A small accumulator keeps the pressure up while a welded pipe joint cools. It needs a block that carries it and connects it, together with the pressure gauge, to the valve block of the portable station.

Take the 4.5 mm oil hole in the valve block's upright side face as zero. Round it are four M5 threads, 21 mm apart across and 16 mm apart in height.

The accumulator weighs 0.8 kg, is 75 mm across at its weld and 103 mm long, and has a G3/8 stud 12 mm long. It must lie level, parallel to that face and pointing to the front. Above zero, the bolt heads of a neighbouring valve reach 67 mm, and the sheet panel over everything starts at 147 mm. The gauge's hose comes from below and ends in a G1/8 adapter.

Pressure is 90 bar at most, in grade 46 mineral oil, with up to 3.4 L/min flowing. The station is carried by hand and rides in a van. Yearly need: 1,200.

Height comes first. With its port 105 mm above the oil hole, the accumulator fills the space from 67.5 to 142.5 mm, just over the bolt heads and 4.5 mm under the panel. That makes an upright bar of 25 x 30 x 138 mm, milled from 6061-T6 flat bar.

One 8 mm way joins everything. It is gun drilled 123 mm upward through the gauge's G1/8 port in the foot, whose tapping hole is 8.8 mm, so no extra opening has to be plugged. The 4.5 mm inlet and the G3/8 port meet it from the sides.

The 25 mm thickness leaves 4.2 mm beside the G3/8 thread, which sees 18 MPa at 90 bar (9 × 16.7 / (2 × 4.2)). The 30 mm width just covers the 8.5 mm heads of the four M5 screws.

An O-ring in a 12.4 mm recess seals the inlet. Pressure there pulls with 1,090 N (9 N/mm² × 121 mm²), or 272 N a screw.

CAD program (CadQuery, mm):

```python
"""Accumulator block. Flanged to the valve block; the accumulator screws into its head, the gauge's adapter into its foot."""

import cadquery as cq

BOTH = (-1, 1)
G18 = (9.73, 0.907)
G38 = (16.66, 1.337)
M5_HOLE = 5.5
G18_DEPTH = 8.5
G38_DEPTH = 14
POINT = 0.3  # length of a 118 degree drill's point, in diameters
RING_SEAT = 12.4
RING_DEPTH = 1.35
PORT_BLOCK_H = 36
ACCU_UP = 105
RISER_T, RISER_W, RISER_BORE, RISER_FOOT = 25, 30, 8, -PORT_BLOCK_H / 2
RISER_SCREWS = [(a * 10.5, b * 8) for a in BOTH for b in BOTH]
OIL_WAY = 4.5


def core(thread):
    """The diameter of the tapping drill."""
    return round(thread[0] - thread[1], 1)


def tapped(plane, mouth, thread, depth, past):
    """A tapped port along the plane's y. The core hole runs on by past and ends in the drill's point."""
    r, core_r = thread[0] / 2, core(thread) / 2
    end = depth + past
    return (
        cq.Workplane(plane, origin=mouth)
        .polyline([
            (0, 0), (r, 0), (r, depth), (core_r, depth),
            (core_r, end), (0, end + POINT * core(thread)),
        ])
        .close()
        .revolve(360, (0, 0), (0, 1))
    )


ACCU_PORT, GAUGE_PORT = (RISER_T / 2, -RISER_W / 2, ACCU_UP), (RISER_T / 2, 0, RISER_FOOT)

part = cq.Workplane("XY", origin=(0, 0, RISER_FOOT)).box(
    RISER_T, RISER_W, ACCU_UP + RISER_W / 2 - RISER_FOOT, centered=(False, True, False)
)

# screws, O-ring seat and inlet
flange = cq.Workplane("YZ")
part = part.copyWorkplane(flange).pushPoints(RISER_SCREWS).circle(M5_HOLE / 2).cutBlind(RISER_T)
part = part.copyWorkplane(flange).circle(RING_SEAT / 2).cutBlind(RING_DEPTH)
part = part.copyWorkplane(flange).circle(OIL_WAY / 2).cutBlind(RISER_T / 2)

# G3/8 port and G1/8 port
part = part.cut(tapped("XY", ACCU_PORT, G38, G38_DEPTH, 4.5))
part = part.cut(tapped("XZ", GAUGE_PORT, G18, G18_DEPTH, 1.5))

# oil way
part = (
    part.copyWorkplane(cq.Workplane("XY", origin=GAUGE_PORT))
    .circle(RISER_BORE / 2)
    .cutBlind(ACCU_UP - RISER_FOOT)
)

result = part
```
